A 7-inch touch screen tilts up out of a recess in a laboratory instrument. This is the rear half of its case. Sizes are in mm from the middle of the lower edge of the screen's front face: x across, y up, depth to the rear.

- The front bezel, 146 x 208, ends at depth 3.5. Its six bosses for 2.9 screws end at depth 9, at x = ±64.5 and y = 16, 104 and 192. Its top edge has a notch 100.6 wide and 4.3 deep.
- The display, 106 x 164, is centred at y = 104 and reaches depth 9. Its cable leaves at the bottom, in the middle.
- Two hinge leaves lie at depth 14, with M3 threads at (-29, 9.5), (-21, 17.5), (43, 9.5) and (51, 17.5).
- Folded, the screen is flush with the housing and lies on two rests at depth 14, at (±15, 195). A finger must be able to raise it.
- With the hinges at their end stops, a sleeve may pull the top edge forward with 20 N.
- 3,000 a year; wiped with 70% ethanol.

The hinges carry the whole screen through this part, so the worst load is the 20 N pull at its top edge. Each hinge takes 10 N on a lever of 204 mm, measured from the back's lower edge. If its upper screw, 13.3 mm from that edge, holds all of it, that is 10 x 204 / 13.3 = 153 N.

The back is therefore 5 mm thick behind the hinges and 2.5 mm over most of the rest. Screws go in from inside, and their heads bear on these pads. Two ribs, 2 mm thick, run up beside the display and stiffen the floor.

When the screen is folded flush, there is no edge to grasp. A tab 100 mm wide passes through the bezel's notch and stands 5 mm proud of its face.

The six case screws sit in sunk seats, so the back can lie flat on its rests. The cable leaves through a 16 x 10 mm opening between the hinges.

All this is one injection moulding. PC-ABS is tough enough for a screen that is pulled about daily.

The model, in build123d:

```python
"""Screen back. Its origin is the middle of the lower edge of the screen's front face; z points out of that face, so depth is -z."""

from math import radians, tan
from build123d import *

ADD = Mode.ADD
CUT = Mode.SUBTRACT
UP = (Align.CENTER, Align.CENTER, Align.MIN)
CLEAR = {2.2: 2.5, 2.9: 3.4, 3: 3.4, 3.5: 4.5}
SCREEN_W, SCREEN_H, SCREEN_T, BEZEL_T, BACK_WALL = 146, 208, 14, 3.5, 2.5
PANEL_W = 106
TAB_W, TAB_T = 100, 4
SCREEN_SCREWS = [(x, y) for x in (-64.5, 64.5) for y in (16, 104, 192)]  # beside the glass
HINGES = (-36, 36)
LEAF_HOLES = [(7, 9.5), (15, 17.5)]


def peg(points, d, root, tip, mode=ADD, draft=0.6):
    """Round bosses or cored holes, d across at the root and narrowing to the tip."""
    h = abs(tip - root)
    with Locations([Location((*p, root), (0 if tip > root else 180, 0, 0)) for p in points]):
        if draft:
            Cone(d / 2, d / 2 - h * tan(radians(draft)), h, align=UP, mode=mode)
        else:
            Cylinder(d / 2, h, align=UP, mode=mode)


def bore(d, z0, z1, points=((0, 0),)):
    peg(points, d, z0, z1, CUT, 0)


def pull(sketch, root, tip, mode=ADD, draft=0.6):
    """Extrudes a plan from the height root, narrowing to the height tip."""
    face = sketch.face()
    solid = extrude(face if face.normal_at().Z > 0 else -face, abs(tip - root), taper=draft, mode=Mode.PRIVATE)
    add(Pos(Z=root) * (solid if tip > root else solid.mirror(Plane.XY)), mode=mode)


def outline(points, r=0):
    with BuildSketch() as s:
        Polygon(*points, align=None)
        if r:
            fillet(s.vertices(), r)
    return s.sketch


def rect(x0, x1, y0, y1, r=0):
    return outline([(x0, y0), (x1, y0), (x1, y1), (x0, y1)], r)


def hinge_holes(side):
    return [(x + side * dx, y) for x in HINGES for dx, y in LEAF_HOLES]


def screen_plan(r):
    return rect(-SCREEN_W / 2, SCREEN_W / 2, 0, SCREEN_H, r)


def back_room():
    floor = BACK_WALL - SCREEN_T
    with BuildPart() as p:
        pull(rect(BACK_WALL - SCREEN_W / 2, SCREEN_W / 2 - BACK_WALL, BACK_WALL, SCREEN_H - TAB_T, 4), -BEZEL_T, floor, draft=22)
        peg(SCREEN_SCREWS, 11, floor, floor + 2.5, CUT, 2)  # sunk screw seats
        for x0, x1 in ((-56, -10), (10, 56)):  # pads behind the hinges
            pull(rect(x0, x1, 0, 21.5, 2), floor, floor + 2.5, CUT, 2)
        for x in (-PANEL_W / 2 - 2, PANEL_W / 2 + 2):  # ribs beside the display
            pull(rect(x - 1, x + 1, 0, SCREEN_H), floor, -BEZEL_T, CUT, 1)
    return p.part


floor = BACK_WALL - SCREEN_T
with BuildPart() as p:
    pull(screen_plan(5), -BEZEL_T, -SCREEN_T, draft=22)
    add(back_room(), mode=CUT)
    pull(rect(-TAB_W / 2, TAB_W / 2, SCREEN_H - TAB_T, SCREEN_H), -BEZEL_T, 5, draft=2)  # finger tab
    fillet(p.edges().group_by(Axis.Z)[-1].filter_by(Axis.Y), 4.5)
    bore(6.2, -SCREEN_T, floor, SCREEN_SCREWS)
    bore(CLEAR[3], -SCREEN_T, 0, SCREEN_SCREWS + hinge_holes(1))
    pull(rect(-8, 8, 5, 15, 3), -SCREEN_T, floor, CUT, 0)  # cable way

result = p.part
```
